Please shape a robot's head. It turns on a neck and carries a face, a camera and two ear rings. Datum: the neck's axis at the seam, in mm.

- Neck hub: 88 across, 14 high, with four radial M3 threads, 7 up, at 90 degrees, one of them straight ahead.
- Face unit: a barrel 151.4 across with a 158 flange, level, its flange 83 ahead and centred 116 up. Two M4 inserts in its back, 30 ahead of the axis and 58 above and below its centre, draw it in.
- Camera unit: 49 × 30, 24 deep, behind a 2 thick window that reaches 3.5 lower. On the camera's axis the window's face is 78.5 ahead and 213.5 up, and leans back 13.7 degrees.
- Ear rings: 94 outside, 69 inside, 4.5 thick, 11 ahead and 122 up.
- Two cables rise through the hub.

The drive can jerk the head with 3 N m, and somebody may push the face with 40 N. Finish matters: this is what visitors look at. 20 a year.

Everything meets here at its own angle, and the outside is a free curve. Printed PA12, painted, gives this in one piece without a seam across the head.

The body is an egg with walls of about 3 mm and flat sides. Only the rim round the face's opening is thinner, 1.7 mm. Should the 40 N push land on 40 mm of it, 5 mm from the wall, it bends with 6 × 40 × 5 / (40 × 1.7²) = 10 N/mm², and PA12 bears some 45. Under the camera's window no wall backs the rim: a strip 3 mm high runs free there for some 35 mm. The face's barrel is far stiffer and bridges it, and half the push on 20 mm of rim at each side bends that no more. A ridge along the top gives the camera a flat brow and ends 232 mm above the seam. Shallow teardrop recesses take the ear rings, each centred on a round boss.

The face enters a 152 mm opening. Its two screws come from behind the head, down tubes with a 9 mm bore that end in a 3 mm floor, so neither shows from the front.

Below, a 95 mm stub slips over the hub with 0.2 mm of room all round and rests on its top. Four countersunk M3 screws hold it. One of them faces forward under the chin, where visitors can see it, so its head still needs paint to match. The drive's 3 N m puts only 3 / 0.044 / 4 = 17 N on each. The 40 N push asks more: it acts 102 mm above the seat and tips the head about the hub's far edge, so the front screw, if it holds alone, takes 40 × 102 / 88 = 46 N, still little for an M3. Inside the seat a 78 mm opening lets cables and plugs through.

The part in build123d (millimetres):

```python
"""Head shell. x counts from the neck's axis and the face looks to -x; z counts from the floor, so the seam lies at z = 1038."""

import functools
import math
from build123d import *

HEIGHT = 1270
WALL = 3
SEAM_Z = 1038
STUB_R, STUB_SCREW_Z = 47.5, 1045
FACE_X, FACE_Z, BEZEL_R = -83, 1154, 79  # head sizes are taken from the neck's axis
HEAD_ROWS = [(FACE_X, 84, 1071, 1237, 2), (-61, 101, 1062, 1250, 2.15), (-33, 112, 1056, 1259, 2.25), (-3, 114, 1054, 1260, 2.3), (27, 109, 1059, 1253, 2.2),
             (56, 93, 1073, 1238, 2.1), (80, 69, 1094, 1217, 2), (94, 39, 1121, 1190, 2), (98, 6, 1150, 1162, 2)]
RIDGE_HALF, RIDGE_NOSE_X, RIDGE_EDGE = 32, -74, 7
RIDGE_CREST = [(RIDGE_NOSE_X, HEIGHT), (-28, 1267), (17, 1256), (58, 1228)]
CHEEK_Y, CHEEK_FLOOR_Y = 103, 99.5  # the head's flat sides, and the teardrop recess in them
CHEEK_DEEP, CHEEK_FADE, CHEEK_R = 3, (-76, -52), 50  # that recess: its depth, the x between which it runs out, and its radius round the ear
EAR_X = -11
EAR_Z = 1160
EAR_R = 47
EAR_BORE_R = 34.5
FACE_HOLE_R = 76
FACE_POST_Z = 58
FACE_POST_X = -30
CAMERA_W = 49
CAMERA_H = 30
CAMERA_DEEP = 24
PANE_T = 2
CAMERA_APRON = 3.5
NECK_HUB_D = 88
NECK_HUB_T = 14
CLEAR = {3: 3.4, 4: 4.5, 5: 5.5}
ON = (Align.CENTER, Align.CENTER, Align.MIN)
UNDER = (Align.CENTER, Align.CENTER, Align.MAX)


def facing(point, way):
    return Location(Plane(point, z_dir=way))


def leaning(origin, angle):
    """A plane that faces forward and leans back by the angle."""
    return Plane(origin, x_dir=(0, -1, 0), z_dir=(-math.cos(math.radians(angle)), 0, math.sin(math.radians(angle))))


BEHIND = (1, 0, 0)
RIGHT = (0, 1, 0)
NOSE_FOOT = (FACE_X, FACE_Z + BEZEL_R)
NOSE = leaning(((NOSE_FOOT[0] + RIDGE_NOSE_X) / 2, 0, (NOSE_FOOT[1] + HEIGHT) / 2), math.degrees(math.atan2(RIDGE_NOSE_X - NOSE_FOOT[0], HEIGHT - NOSE_FOOT[1])))
FACE = leaning((FACE_X, 0, FACE_Z), 0)
STUB_SCREWS = [Rot(0, 0, a) * facing((STUB_R - 0.3, 0, STUB_SCREW_Z), BEHIND) for a in (0, 90, 180, 270)]


def turned(*outline):
    """A round body from its half outline (radius, z)."""
    with BuildPart(mode=Mode.PRIVATE) as body:
        with BuildSketch(Plane.XZ):
            with BuildLine():
                Polyline(*outline, close=True)
            make_face()
        revolve(axis=Axis.Z)
    return body.part


def blend(points, steps):
    """A smooth run from the first to the last of the points, drawn toward those between."""
    p = [points[0] * 2 - points[1], *points, points[-1] * 2 - points[-2]]
    spots = [(k, i / steps) for k in range(len(points) - 1) for i in range(steps)] + [(len(points) - 2, 1)]
    return [(p[k] * (1 - t) ** 3 + p[k + 1] * (3 * t ** 3 - 6 * t * t + 4) + p[k + 2] * (3 * (t + t * t - t ** 3) + 1) + p[k + 3] * t ** 3) / 6 for k, t in spots]


def oval(a, b, n, t):
    """A point of an oval with half axes a and b: n = 2 is an ellipse, 40 nearly a rectangle."""
    return tuple(size * math.copysign(round(abs(v), 12) ** (2 / n), v) for size, v in ((a, math.cos(t)), (b, math.sin(t))))


@functools.cache
def skull(under=0, cheek=False):
    """The egg of the head, so far under its skin or under the floor of the cheeks' recess."""
    sections = [[Vector(x, y, (low + high) / 2 + z) for y, z in (oval(half, (high - low) / 2, n, (k - 5) * math.pi / 8) for k in range(16))] for x, half, low, high, n in HEAD_ROWS]
    sections = list(zip(*(blend(line, 2) for line in zip(*sections))))
    wires = []
    for i, section in enumerate(sections):
        before, after = sections[max(i - 1, 0)], sections[min(i + 1, len(sections) - 1)]
        outs = [(section[(k + 1) % 16] - section[k - 1]).cross(after[k] - before[k]).normalized() for k in range(16)]
        inward = sum(out.X for out in outs) / 16
        sunk = cheek * CHEEK_DEEP * min(1, (section[0].X - CHEEK_FADE[0]) / (CHEEK_FADE[1] - CHEEK_FADE[0]))
        points = [p - Vector(inward, out.Y, out.Z) * (under + sunk) for p, out in zip(section, outs)]
        wires.append(Wire([Edge.make_spline(points, periodic=True, parameters=list(range(17)))]))
    return Solid.make_loft(wires)


def cheeks(under):
    """What the two teardrop recesses take from the head, carried so far under their floor and edge. The edge slopes at 45 degrees, so it closes in where the head narrows."""
    with BuildPart(mode=Mode.PRIVATE) as core:
        add(skull(under, True))
        with Locations((0, 0, EAR_Z)):
            Box(300, 2 * (CHEEK_FLOOR_Y - under), 300, mode=Mode.INTERSECT)
    with BuildPart(mode=Mode.PRIVATE) as recesses:
        for y in (FACE_HOLE_R - 4, CHEEK_Y + 15):
            r = CHEEK_R + y - CHEEK_FLOOR_Y + under * math.sqrt(2)
            with BuildSketch(Plane.XZ.offset(y)):
                with BuildLine():
                    round_end = ThreePointArc((EAR_X, EAR_Z + r), (EAR_X + r, EAR_Z), (EAR_X, EAR_Z - r))
                    Polyline(round_end @ 1, (CHEEK_FADE[0] - 3, EAR_Z - r), (CHEEK_FADE[0] - 3, EAR_Z + r), round_end @ 0)
                make_face()
        loft(ruled=True)
        mirror(about=Plane.XZ)
        add(core.part, mode=Mode.SUBTRACT)
    return recesses.part


def camera_pane(play=0):
    with BuildSketch(mode=Mode.PRIVATE) as pane:
        with Locations((0, -CAMERA_APRON / 2)):
            RectangleRounded(CAMERA_W + 2 * play, CAMERA_H + CAMERA_APRON + 2 * play, 2)
    return pane.sketch


with BuildPart() as ridge:
    with BuildSketch(Plane.XZ):
        with BuildLine():
            Polyline(RIDGE_CREST[-1], (RIDGE_CREST[-1][0], 1200), (FACE_X, 1200), NOSE_FOOT, RIDGE_CREST[0])
            Spline(*RIDGE_CREST)
        make_face()
    extrude(amount=RIDGE_HALF, both=True)
    fillet([e for e in ridge.edges() if e.geom_type != GeomType.LINE], RIDGE_EDGE)
with BuildPart() as room:
    add(skull(WALL))
    with Locations((0, 0, EAR_Z)):
        Box(300, 2 * (CHEEK_Y - WALL), 300, mode=Mode.INTERSECT)
    add(cheeks(WALL), mode=Mode.SUBTRACT)
    with Locations(*[facing((FACE_POST_X, 0, FACE_Z + z), BEHIND) for z in (-FACE_POST_Z, FACE_POST_Z)]):
        Cylinder(7, 160, align=ON, mode=Mode.SUBTRACT)  # tubes of the two screws that draw the face in
with BuildPart() as head:
    add(skull())
    with Locations((0, 0, EAR_Z)):
        Box(300, 2 * CHEEK_Y, 300, mode=Mode.INTERSECT)
    add(ridge.part)
    with Locations((0, 0, SEAM_Z)):
        Cylinder(STUB_R, 40, align=ON)
    add(cheeks(0), mode=Mode.SUBTRACT)
    with Locations(facing((EAR_X, 0, EAR_Z), RIGHT)):  # lands of the ear rings
        Cylinder(EAR_R, 2 * CHEEK_FLOOR_Y)
        Cylinder(EAR_BORE_R - 0.3, 2 * CHEEK_Y)
    add(room.part, mode=Mode.SUBTRACT)
    seat, bore = SEAM_Z + NECK_HUB_T, NECK_HUB_D / 2 + 0.2
    add(turned((0, SEAM_Z), (bore + 0.6, SEAM_Z), (bore, SEAM_Z + 0.6), (bore, seat), (bore - 5, seat), (bore - 5, seat + 24), (0, seat + 24)), mode=Mode.SUBTRACT)
    with Locations(FACE):
        Cylinder(FACE_HOLE_R, 12, align=UNDER, mode=Mode.SUBTRACT)
    with BuildSketch(NOSE.offset(-CAMERA_DEEP - PANE_T)):
        RectangleRounded(CAMERA_W + 0.4, CAMERA_H + 0.4, 2)
    extrude(amount=2 * CAMERA_DEEP, mode=Mode.SUBTRACT)
    with BuildSketch(NOSE.offset(-PANE_T)):
        add(camera_pane(0.2))
    extrude(amount=2 * PANE_T, mode=Mode.SUBTRACT)
    with Locations(NOSE.offset(-CAMERA_DEEP)):
        Box(CAMERA_W - 6, CAMERA_H - 6, 30, align=UNDER, mode=Mode.SUBTRACT)  # room for the camera's plug
    with Locations(*[facing((FACE_POST_X, 0, FACE_Z + z), BEHIND) for z in (-FACE_POST_Z, FACE_POST_Z)]):
        add(turned((0, 0), (CLEAR[4] / 2, 0), (CLEAR[4] / 2, WALL), (4.5, WALL), (4.5, 160), (0, 160)), mode=Mode.SUBTRACT)
    with Locations(*STUB_SCREWS):
        add(turned((0, 2), (3.36, 2), (3.36, 0), (CLEAR[3] / 2, CLEAR[3] / 2 - 3.36), (CLEAR[3] / 2, -5), (0, -5)), mode=Mode.SUBTRACT)

result = head.part
```
